Three of these tie the two hulls of a small catamaran together; six are needed a year. Each lies in channels 20.4 mm wide and 20 mm deep, centred 275 mm to either side of the boat's centre line, with threaded M5 anchors 40 mm to each side of those centres. Its ends must stay within ±345 mm, and a steel deck fitting turns down over each end and is held on the bar's axis. Two 20 mm wide rails cross on top at ±115 mm and are fixed with movable corner brackets; on the middle bar, a post above each rail is also bolted down from below. When the boat runs aground, one rail pushes up or down with 262 N. Salt spray is constant.

Slotted 20 × 20 mm profile fits the channels and takes the brackets anywhere along its length, so it only has to be sawn, drilled and tapped. The alloy is 6063-T6.

A length of 688 mm leaves each end 1 mm inside the limit. Vertical 5.5 mm holes stand at ±235 and ±315 mm for the hull anchors and at ±115 mm for the posts. Only the middle bar needs the last pair, but drilling all three alike makes them one part. The core is tapped M5, 14 mm deep, at both ends for the deck fittings.

With 262 N at 115 mm, and the inner anchors at ±235 mm as supports, the moment is 262 × 120 × 350 / 470 = 23 N m. The drilled section has about 710 mm³, which gives 33 MPa against a yield of 170.

The part in build123d (millimetres):

```python
"""Cross member: z runs along it from its starboard end, so the boat's centre line is at z = 344; x points up."""

import functools
from build123d import *

X = Vector(1, 0, 0)
Z = Vector(0, 0, 1)
SIDES = (1, -1)
CLEAR = {2.2: 2.6, 2.5: 2.9, 2.9: 3.3, 3: 3.4, 4: 4.5, 5: 5.5}
TAP_DRILL = {2.5: 2.05, 3: 2.5, 5: 4.2, 6.35: 5.1}
DECK = 340
HULL_Y = 275
STATIONS = (265, 590, 915)
DECK_SCREW_Y = 40
PROFILE = 20
HALF = PROFILE / 2
SLOT = [(3.1, 10), (3.1, 8.2), (5.5, 8.2), (5.5, 6.56), (2.84, 3.9)]
END_THREAD = 14
CROSS_L = 688
RAIL_Y, RAIL_FROM, RAIL_TO = 115, 68, STATIONS[2] + HALF
RAIL_Z = DECK + HALF
STRUT_FROM, STRUT_L = 120, 268  # its lower end
POST_X, POST_L = STATIONS[1], 268
ROD_POST_L = 250
UPRIGHT_L = 184
EYE_BAR_L = 2 * RAIL_Y + PROFILE
CROSSBAR_L = 610
ARM_L = 66
PAN_X = 526
HOUSING_SCREW_X = (0, 26)
CROSS_HOLES = [CROSS_L / 2 + s * HULL_Y + t * DECK_SCREW_Y for s in SIDES for t in SIDES] + [CROSS_L / 2 + s * RAIL_Y for s in SIDES]
STRUT_HOLE = RAIL_Z - STRUT_FROM
ARM_HOLES = [POST_X - HALF - PAN_X - x for x in HOUSING_SCREW_X]


def place(at, z=Z, x=None):
    """A piece's origin at a point, with its z, and if it matters its x, along these directions."""
    return Location(Plane(origin=at, x_dir=x, z_dir=z))


@functools.cache
def profile_section():
    with BuildSketch() as section:
        RectangleRounded(PROFILE, PROFILE, 1)
        with PolarLocations(0, 4):
            Polygon(*[(-x, y) for x, y in SLOT], *SLOT[::-1], align=None, mode=Mode.SUBTRACT)
        Circle(TAP_DRILL[5] / 2, mode=Mode.SUBTRACT)
    return section.sketch


def make_member(length, tapped=(), holes=(), screw=5):
    """A length of profile along z, tapped M5 at these ends and drilled along x at these heights."""
    with BuildPart() as member:
        extrude(profile_section(), length)
        for end in tapped:
            with Locations((0, 0, end)):
                Cylinder(2.5, 2 * END_THREAD, mode=Mode.SUBTRACT)
        for z in holes:
            with Locations(place((0, 0, z), X)):
                Cylinder(CLEAR[screw] / 2, PROFILE, mode=Mode.SUBTRACT)
    return member.part


MEMBER_SIZES = {
    "cross_member": dict(length=CROSS_L, tapped=(0, CROSS_L), holes=CROSS_HOLES),
    "rail": dict(length=RAIL_TO - RAIL_FROM, tapped=(0,), holes=(POST_X - RAIL_FROM,)),
    "strut": dict(length=STRUT_L, tapped=(0,), holes=(STRUT_HOLE,)), "post": dict(length=POST_L, tapped=(0,)),
    "rod_post": dict(length=ROD_POST_L), "eye_bar": dict(length=EYE_BAR_L, holes=(EYE_BAR_L / 2,)),
    "upright": dict(length=UPRIGHT_L, tapped=(0, UPRIGHT_L)), "crossbar": dict(length=CROSSBAR_L, tapped=(0, CROSSBAR_L)),
    "camera_arm": dict(length=ARM_L, holes=ARM_HOLES, screw=4)}

result = make_member(**MEMBER_SIZES['cross_member'])
```
